The last reduction before a servo's output runs through this gear, so its small teeth see the highest force in the train: 38 N at stall, in both directions. It turns at up to 420 rpm. It spins on a fixed 1.13 mm pin between the gear below, whose top is height 0, and a plastic boss at 4.45 mm.

Both partners turn on an axis 5.9 mm away, with module 0.25 and 20 degrees pressure angle. The driver has 10 teeth, shifted +0.42, from -0.45 to 2.0 mm. The driven wheel has 38 teeth, shifted -0.79, from 2.15 to 4.15 mm. The reduction from the driver to this gear must be 3.8:1, and so must that to the driven wheel. The maker moulds metal powder; its die press fills no wall under 1.5 mm. Supply 300,000 a year.

Two reductions of 3.8:1 give 38 teeth on the wheel and 10 on the pinion. Their standard centres would be 6.0 mm; the axes stand at 5.9, so the shifts must add up to -0.37. I use -0.79 and +0.42, which also saves the pinion from undercut. The wheel's addendum is cut to 0.85 module so that its tips clear the driver's round roots.

The pinion's teeth span the whole 2.0 mm face of the driven wheel. Then 38 / (2.0 x 0.25) = 76 MPa, which the tooth's form roughly triples, so the gear is steel. The wheel carries only about 11 N and is 1.25 mm thick.

With 0.47 mm between bore and root, it is injection moulded from powder in one piece, and the bore is sized to 1.15 mm. A round land on top meets the boss; the gear is 4.3 mm high, which leaves it 0.15 mm of float.

The part in CadQuery (millimetres):

```python
"""Third gear. z = 0 is the wheel's underside, drawn 0.05 above the top of the gear below, which is the brief's height 0.
THIRD_Z and PIN_BOSS_Z are heights above the servo's underside."""

from math import acos, cos, degrees, pi, radians, sin, tan
import cadquery as cq


class Teeth:
    def __init__(self, count, module, shift, addendum=1.0):
        self.count = count
        self.module = module
        self.shift = shift
        self.addendum = addendum

    @property
    def pitch_r(self):
        return self.count * self.module / 2


PRESSURE_ANGLE = 20
DEDENDUM, ROOT_ROUND, THINNING = 1.25, 0.5, 0.06  # in modules; with the bearings' play, thinning leaves 1.6 degrees of backlash at the horn
PINION_ADDENDUM = 0.9  # shortened, which leaves a land on the tips
WHEEL_ADDENDUM = 0.85  # of the third and output wheels: shortened, so that their tips clear the pinions' round roots
SECOND_PINION, THIRD_WHEEL = Teeth(10, 0.25, 0.42, PINION_ADDENDUM), Teeth(38, 0.25, -0.79, WHEEL_ADDENDUM)  # shifted to mesh with the axes 5.9 apart
THIRD_PINION = SECOND_PINION
THIRD_Z = 21.3
THIRD_FACE = 1.25
CASE_FLOAT = 0.1  # between each end of a gear stack and the case
PIN_BOSS_Z = 25.7
LAND_D, LAND_H, BORE_CHAMFER = 2.0, 0.1, 0.1  # a thrust land on each pinion
PIN_BORE = 1.15


def polar(r, angle):
    return r * cos(radians(angle)), r * sin(radians(angle))


def level(z):
    return cq.Workplane("XY", origin=(0, 0, z))


def gear_outline(plane, teeth):
    """Involute teeth with round roots, one of them on +x."""
    alpha, m = radians(PRESSURE_ANGLE), teeth.module
    base_r = teeth.pitch_r * cos(alpha)
    tip_r = teeth.pitch_r + m * (teeth.addendum + teeth.shift)
    root_r = teeth.pitch_r - m * (DEDENDUM - teeth.shift)
    thickness = m * (pi / 2 + 2 * teeth.shift * tan(alpha) - THINNING)
    foot_r = max(base_r, root_r + m * ROOT_ROUND)

    def half_angle(r):
        roll = acos(base_r / r)
        return degrees(thickness / (2 * teeth.pitch_r) + tan(alpha) - alpha - tan(roll) + roll)

    mid_r = foot_r + 0.45 * (tip_r - foot_r)
    foot, mid, tip = half_angle(foot_r), half_angle(mid_r), half_angle(tip_r)
    step = 360 / teeth.count
    outline = plane.moveTo(*polar(foot_r, -foot))
    for at in (step * i for i in range(teeth.count)):
        outline = (
            outline.threePointArc(polar(mid_r, at - mid), polar(tip_r, at - tip))
            .threePointArc(polar(tip_r, at), polar(tip_r, at + tip))
            .threePointArc(polar(mid_r, at + mid), polar(foot_r, at + foot))
            .threePointArc(polar(root_r, at + step / 2), polar(foot_r, at + step - foot))
        )
    return outline.close()


def compound_gear(wheel, face, pinion, height):
    """A wheel on z = 0 with its pinion above it, before the bore."""
    return (
        gear_outline(level(0), wheel).extrude(face)
        .union(gear_outline(level(face), pinion).extrude(height - LAND_H - face))
        .union(level(0).circle(LAND_D / 2).extrude(height))
    )


def chamfered_bore(d, length):
    """A bore from z = 0 up, with its lead-in there."""
    return (
        cq.Workplane("XZ")
        .polyline([(0, 0), (d / 2 + BORE_CHAMFER, 0), (d / 2, BORE_CHAMFER), (d / 2, length), (0, length)])
        .close()
        .revolve(360, (0, 0), (0, 1))
    )


bore = PIN_BORE

height = PIN_BOSS_Z - CASE_FLOAT - THIRD_Z
gear = compound_gear(THIRD_WHEEL, THIRD_FACE, THIRD_PINION, height).cut(chamfered_bore(bore, height))

result = gear
```
